A clamp ring holds the inner race of an 80 mm bore bearing on a fixed hub. Twelve M4 screws on radius 35.5 draw the ring down. It should squeeze the race by 0.03 mm and then land on something solid, so that it doesn't dish.

Design that something. It lies on a flat hub face between a post of radius 30.98, which may have a small radius at its foot, and an outer edge of radius 39.98 with a 0.6 chamfer. The gap between face and ring is measured on each motor. It is nominally 0.53 and varies by 0.2 either way. The joint is static, dry, and warms by about 30 K. We build 500 motors a year, with one of these in each.

The gap differs from motor to motor, so I make a set of flat rings from 0.3 to 0.7 mm, and the fitter picks the one that is 0.03 thinner than the gap he measures. This is the nominal one, 0.5 thick. Stainless 304 shim stock comes rolled to thickness and doesn't rust in the joint. A laser cuts the outline, and the same outline serves every thickness.

One ring with twelve holes can't slip out of place as loose washers could, and it supports the clamp all round. It runs from radius 31.6 to 39.4. The inside stands 0.6 off the post, to clear the radius at its foot, and the outside stops where the hub's chamfer begins. The 4.5 mm holes then lie in the middle of the band, with 1.65 mm of metal on each side.

CAD program (build123d, mm):

```python
"""Inner clamp shim."""

from collections import namedtuple
from build123d import *

LEAD = 0.6  # lead-in of bores and spigots; it clears the radius in the mating corner
CLEARANCE = {2: 2.4, 2.5: 2.9, 3: 3.4, 4: 4.5, 5: 5.5, 6: 6.6, 8: 9}
Pattern = namedtuple("Pattern", "r count start")  # holes on a circle, the first at the angle start
BEARING_IN = 40
SHIM_T = 0.5
STEP_R = 31
INNER_SCREWS = Pattern(35.5, 12, 0)


def clamp_shim(inside, outside, screws):
    with BuildSketch() as shim:
        Circle(outside)
        Circle(inside, mode=Mode.SUBTRACT)
        with PolarLocations(*screws):
            Circle(CLEARANCE[4] / 2, mode=Mode.SUBTRACT)
    return shim.sketch


with BuildPart() as shim:
    extrude(clamp_shim(STEP_R + LEAD, BEARING_IN - LEAD, INNER_SCREWS), SHIM_T)

result = shim.part
```
